This floor carries a field robot's controllers under a clear cover. Origin midway between the axles, x left, y rearward; heights from six M4 posts at x ±86, y −215, −20, 215.

The cover's 3 mm walls stand on it, inner faces at x ±112, from y −250 to 240. M4 screws pass them at y 226, 15 up; an M4 knob passes the nose at x 0, 40 down. Tray walls leave 231 across.

M3 board patterns: 90 × 90 at (−2, −178), 130 × 70 at (−4, −72), 82 × 48 at (−24, 185), 52 × 48 at (−58, 100). M3 brackets: (±40, 6), (55, 22), (55, 118), (50, −238.5), (70, −238.5), (48, 158), (68, 158), (72, −63), (77.5, −75).

Aerial, 6.35 thread: (74, −122); its lead drops at (78, 14). A loom rises behind y 212 near x 58. Keys must reach screws below at (±104, ±25). One yearly.

The boards are light and the six posts at most 235 mm apart, so 2 mm 5052-H32 sheet is stiff enough. It is laser-cut with all its holes, then folded; no hole lies so near a bend that it must be drilled afterwards, and one deck a year would not pay for a jig.

The width is 230 mm: the cover's walls stand on the edge with their whole thickness as far back as the lugs, and 0.5 mm remains to the tray on each side. Two lugs fold up inside the walls at the rear for the cover's screws, and a 24 mm tab folds down at the nose for the knob. Each has a clinch nut, because no hand reaches behind them once the cover is on.

Boards stand on pressed-in standoffs and brackets screw into clinch nuts, so the deck can be fitted out from above on the bench.

The loom's opening is a notch 32 mm wide, open to the rear, so the cable can lie in it without being threaded through. Four 8 mm holes let a key reach the screws below. The aerial's lead has a 12 mm hole with room for a grommet.

CAD program (CadQuery, mm):

```python
"""Deck. A tab at the front takes the knob, and two lugs at the rear the cover's screws. The tray's loom comes up through the notch."""

import cadquery as cq

SIDES = (-1, 1)
SHEET = 2
CLEAR_M4 = 4.5
CLINCH_M3 = 4.2
CLINCH_M4 = 5.4
STANDOFF_D = 4.2
DECK_Z, DECK_HALF, DECK_REAR, KNOB_Z = 230, 115, 240, 188
COVER_SCREW = (226, 243)
RAIL_X = 86
POST_Y = (-215, -20, 215)
COVER_HALF = 112
COVER_LINE = [(-250, 176), (-250, 271), (-220, 311), (-138, 357), (54, 357), (175, 311)]  # inside, as (y, z)
SIDE_RANGER = (104, 25)
BOW_TOP_HALF = 90
SPLAY = 8.5
REAR_HOOP, REAR_HOOP_LEAN = (-52, 595), -4  # the top's (y, z)
CONDUIT_OFF = (34, 26)
CONDUIT_FOOT = -270
HEAD_PLUG_L = 18
HEAD_FLANGE_T = 2
HEAD_FOOT = [(-27, y) for y in (-6.5, 6.5)]
NODE_HOLES = (52, 48)
SUPPLY_HOLES = (82, 48)
MAIN_HOLES = (90, 90)
MAIN_AT = (-2, -178)
SECOND_HOLES = (130, 70)
SECOND_AT = (-4, -72)
GYRO_Y = -8
UPPER_SUPPLY_AT, DECK_NODE_AT, BRIDGE_AT, ANTENNA_AT = (-24, 185), (-58, 100), (55, 70), (74, -122)
DSUB_REACH = 11
SERVICE_X = 60
SERVICE_Z = 20
DSUBS = {"Service": (9, SERVICE_X, COVER_LINE[0][0] + DSUB_REACH + 0.5, SERVICE_Z, 0), "Deck": (25, 58, 158, 14, 180)}
BRIDGE = (62, 86, 18)
AERIAL_WAY, LOOM_NOTCH, KEY_HOLE_D = (78, 14), ((42, 74), 212), 8  # in the deck; the notch is open to the rear
SMALL_WAY_D = 12
LUG = 5


def corners(pattern, middle=(0, 0)):
    """The four holes of a rectangular pattern."""
    return [(middle[0] + i * pattern[0] / 2, middle[1] + j * pattern[1] / 2) for i in SIDES for j in SIDES]


def mirrored(half):
    """A whole outline from its +x half."""
    return [*half, *((-x, y) for x, y in reversed(half) if x)]


def flange(plane, width, length, t, corner=2):
    """A bend and a rectangular flange with rounded tips. In the plane x points out of the sheet's edge and y along the flange."""
    return (
        cq.Workplane(plane)
        .moveTo(-t, 0)
        .lineTo(0, 0)
        .tangentArcPoint((2 * t, 2 * t), relative=False)
        .lineTo(2 * t, 2 * t + length)
        .lineTo(t, 2 * t + length)
        .lineTo(t, 2 * t)
        .tangentArcPoint((0, t), relative=False)
        .lineTo(-t, t)
        .close()
        .extrude(width)
        .faces(cq.selectors.DirectionMinMaxSelector(plane.yDir))
        .edges(cq.selectors.ParallelDirSelector(plane.xDir))
        .fillet(corner)
    )


def lugs(size, middle=(0, 0)):
    """The two screws of a boxed unit, beyond its ends."""
    return [(middle[0], middle[1] + s * (size[1] / 2 + LUG)) for s in SIDES]


def both(x, y):
    return [(s * x, y) for s in SIDES]


DECK_STANDOFFS = [*corners(MAIN_HOLES, MAIN_AT), *corners(SECOND_HOLES, SECOND_AT), *corners(SUPPLY_HOLES, UPPER_SUPPLY_AT), *corners(NODE_HOLES, DECK_NODE_AT)]
GYRO_FOOT, DSUB_FOOT = both(40, GYRO_Y + 14), both(10, 0)


def deck_nuts():
    sockets = [(x + dx, y) for _, x, y, *_ in DSUBS.values() for dx, _ in DSUB_FOOT]
    bracket = head_bracket_place()
    return lugs(BRIDGE, BRIDGE_AT) + GYRO_FOOT + sockets + [bracket.toWorldCoords(p).toTuple()[:2] for p in HEAD_FOOT]


def conduit_place():
    return cq.Plane(leg_place() * cq.Location((-CONDUIT_OFF[0], -CONDUIT_OFF[1], 0)))


def head_bracket_place():
    """On the deck, under the head's socket; the conduit leans toward -x."""
    conduit = conduit_place()
    socket = conduit.toWorldCoords((0, 0, CONDUIT_FOOT - HEAD_PLUG_L - HEAD_FLANGE_T))
    along = conduit.zDir
    return cq.Plane((socket.x, socket.y, DECK_Z), (-along.x, -along.y, 0), (0, 0, 1))


def leg_place():
    """The rear bow's +x corner, with z up along its leg."""
    return (
        cq.Location((0, *REAR_HOOP))
        * cq.Location((0, 0, 0), (1, 0, 0), -REAR_HOOP_LEAN)
        * cq.Location((BOW_TOP_HALF, 0, 0))
        * cq.Location((0, 0, 0), (0, 1, 0), -SPLAY)
    )


front, tab, lug_front = COVER_LINE[0][0] + 2 * SHEET, 24, 2 * COVER_SCREW[0] - DECK_REAR
lug_root = COVER_HALF - 2 * SHEET

# The sheet, with a relief in front of each lug
outline = mirrored([
    (DECK_HALF, front),
    (DECK_HALF, lug_front - 3),
    (COVER_HALF - 4 * SHEET, lug_front - 3),
    (COVER_HALF - 4 * SHEET, lug_front),
    (lug_root, lug_front),
    (lug_root, DECK_REAR),
])
deck = cq.Workplane("XY").polyline(outline).close().extrude(SHEET).faces("<Y").edges("|Z").fillet(2)

# The lugs fold up, the tab down
lug = flange(cq.Plane((lug_root, DECK_REAR, 0), (1, 0, 0), (0, -1, 0)), DECK_REAR - lug_front, 18, SHEET, corner=4)
catch = flange(cq.Plane((-tab / 2, front, SHEET), (0, -1, 0), (1, 0, 0)), tab, DECK_Z - KNOB_Z + 6, SHEET)
deck = deck.union(lug).union(lug.mirror("YZ")).union(catch)

lug_holes = (
    cq.Workplane("YZ", origin=(-COVER_HALF - 1, COVER_SCREW[0], COVER_SCREW[1] - DECK_Z + SHEET))
    .circle(CLINCH_M4 / 2)
    .extrude(2 * COVER_HALF + 2)
)
catch_hole = (
    cq.Workplane("XZ", origin=(0, front, KNOB_Z - DECK_Z + SHEET))
    .circle(CLINCH_M4 / 2)
    .extrude(3 * SHEET)
)
deck = deck.cut(lug_holes).cut(catch_hole)

deck = (
    deck.copyWorkplane(cq.Workplane("XY", origin=(0, 0, SHEET)))
    .pushPoints([p for y in POST_Y for p in both(RAIL_X, y)])
    .hole(CLEAR_M4, SHEET)
    .pushPoints(DECK_STANDOFFS)
    .hole(STANDOFF_D, SHEET)
    .pushPoints(deck_nuts())
    .hole(CLINCH_M3, SHEET)
    .pushPoints([ANTENNA_AT])
    .hole(6.5, SHEET)
    .pushPoints([AERIAL_WAY])
    .hole(SMALL_WAY_D, SHEET)
    # A key reaches the side rangers' aiming screws
    .pushPoints(corners((2 * SIDE_RANGER[0], 2 * SIDE_RANGER[1])))
    .hole(KEY_HOLE_D, SHEET)
)

(near, far), root = LOOM_NOTCH
notch = (
    cq.Workplane("XY", origin=(near, root, 0))
    .box(far - near, DECK_REAR + 10 - root, SHEET, centered=False)
    .edges("|Z")
    .fillet(6)
)

result = deck.cut(notch)
```
